- Job: ties the front and rear castor arms of a 120 kg indoor robot together, so that both castors rise and fall as one.
- Datum: the middle of the part, on its axis.
- It turns in two plain bushes centred 164 mm to each side. Stock bushes have bores of 20, 25 or 30 mm.
- Outside the bushes, an arm's hub 44.6 mm long is centred 192.5 mm to each side. The hub's bore follows this part. Arm and part must turn together.
- Motion: ±4.5°, many times a day.
- Load: 830 N on one castor, 165 mm from the axis. Half of that torque comes from the other arm through this part: 68 N m.
- One castor may rise at most 2 mm against the other under that load.
- Dry indoor air. Ten a year.

Twist decides the diameter. Between the hubs' centres lie 385 mm. At 25 mm diameter, 68 N m twists the rod by 0.0086 rad, which is 1.4 mm at the castor. A 20 mm rod would give 3.5 mm and fail the 2 mm limit.

Stress is low. Even at a 6 mm cross hole the torsion is about 28 MPa, so plain C45 is enough.

I take ground h8 bar, which already has a bearing surface for the bushes. The lathe only faces it to 430 mm and puts a 1 mm chamfer on each end, so that it enters the bushes without scraping them. That length carries the rod right through both hubs.

Two 6 mm holes, 192.5 mm from the middle and parallel to each other, take a pin through each hub. They set both arms at the same angle. Blackening is enough against rust indoors.

CAD program (FreeCAD, mm):

```python
"""Pivot rod."""

import FreeCAD as App
import Part
from FreeCAD import Vector

PIVOT_D = 25
PIVOT_PIN = (6, 40)
ROCKER_Y = (170, 244)
ROCKER_HUB = (46, 45, 46)
X = Vector(1, 0, 0)

HUB_Y = ROCKER_Y[0] + ROCKER_HUB[1] / 2
PIVOT_HALF = ROCKER_Y[0] + ROCKER_HUB[1]

# Of ground bar h8.
rod = Part.makeCylinder(PIVOT_D / 2, 2 * PIVOT_HALF, Vector(0, 0, -PIVOT_HALF))
rod = rod.makeChamfer(1, [e for e in rod.Edges if isinstance(e.Curve, Part.Circle)])

for z in (-HUB_Y, HUB_Y):
    rod = rod.cut(Part.makeCylinder(PIVOT_PIN[0] / 2, PIVOT_D + 2, Vector(-PIVOT_D / 2 - 1, 0, z), X))

result = rod
Part.show(result)
```
